Both ends of a pool skimmer's intake roller run in keyholes in the side walls of its polypropylene basket, and a bearing piece is needed for each end. The keyhole is a 10.3 mm circle with a slot upward, 7.6 mm wide at its foot, through which the bare hexagon shaft, 6.35 mm across flats, is dropped in. Measured from the roller's middle, the wall lies from 118.6 to 120.7 mm, and the paddles end at 110 mm. At 123 mm a gear begins on one side, held on the shaft by a clip, and on the other side a clip alone; on that other side the paddles' hub is open, with a bore of 9.7 mm. The piece goes on along the shaft afterwards and must keep it from lifting out. It turns at 65 rpm with up to 35 N, wetted by pool water that carries fine dirt. Needed: 40,000 a year.

If the shaft itself ran in the keyhole, its hexagon corners would wear the wall. So the bush turns with the shaft and gives it a round journal.

The journal is 10 mm in diameter. It fits the 10.3 mm circle but can't pass the slot, so once it is pushed in, and the gear or the clip keeps it from sliding out, the roller is locked without any cap or screw. Its pressure on the 2.1 mm wall is 35 / (10 x 2.1) = 1.7 MPa, which acetal carries at this low speed with water as the lubricant.

A flange 16 mm across and 1.5 mm thick stays outside the wall and spaces the gear from it. The journal reaches inward to 111.9 mm, and a stainless M8 washer, 8.4 x 16 x 1.6 mm, lies on the shaft between journal and paddles at each end. Together they keep the paddles in place endways, with 111.9 - 1.6 - 110 = 0.3 mm of play at each end. A journal that reaches to 110.3 mm without a washer does so only on the gear's side. On the other side it measures 9.74 mm behind its bevelled end, against the hub's bore of 9.7 mm: an overlap of 0.02 mm on the radius, which is less than moulding can hold, so it may slip into the hub and let the paddles creep. The 16 mm washer can't enter the hub, nor can the journal's 9 mm end enter the washer. Both washers go on the shaft before it is dropped into the basket, as they can't pass the keyholes. The hexagon bore is 6.55 mm across flats. It widens slightly both ways from the flange's root, and the journal tapers by 0.13 mm on the radius, so the piece moulds cleanly.

The part in CadQuery (millimetres):

```python
"""Roller bush. z = 0 is the flange's inner face, 121.5 mm from the roller's middle; z points outward."""

import math

import cadquery as cq

FINE_DRAFT = 0.6
END_PLAY = 0.5
BASKET_X = 121
SHAFT_AF = 6.35
JOURNAL = 10
BUSH_IN = 111.9  # leaves room for a washer of 1.6 between journal and paddles
BUSH_FLANGE = 1.5
HEX_PLAY = 0.2
GEAR_X = BASKET_X + END_PLAY + BUSH_FLANGE


def hexagonal_bore(depth, play=0):
    """Hexagon across z = 0, widening with the draft towards both ends."""
    af = SHAFT_AF + play
    end_af = af + 2 * depth * math.tan(math.radians(FINE_DRAFT))
    corners, end_corners = (d / math.cos(math.pi / 6) for d in (af, end_af))
    return (
        cq.Workplane("XY", origin=(0, 0, -depth))
        .polygon(6, end_corners)
        .workplane(offset=depth)
        .polygon(6, corners)
        .workplane(offset=depth)
        .polygon(6, end_corners)
        .loft(ruled=True)
    )


long, r = GEAR_X - BUSH_FLANGE - BUSH_IN, JOURNAL / 2
bush = (  # turns with the shaft in the basket's keyhole
    cq.Workplane("XZ")
    .polyline([(0, -long), (r - 0.5, -long), (r - 0.13, 0.5 - long), (r, 0), (8, 0), (8, BUSH_FLANGE), (0, BUSH_FLANGE)])
    .close()
    .revolve(360, (0, 0, 0), (0, 1, 0))
    .cut(hexagonal_bore(long + 1, HEX_PLAY))
)

result = bush
```
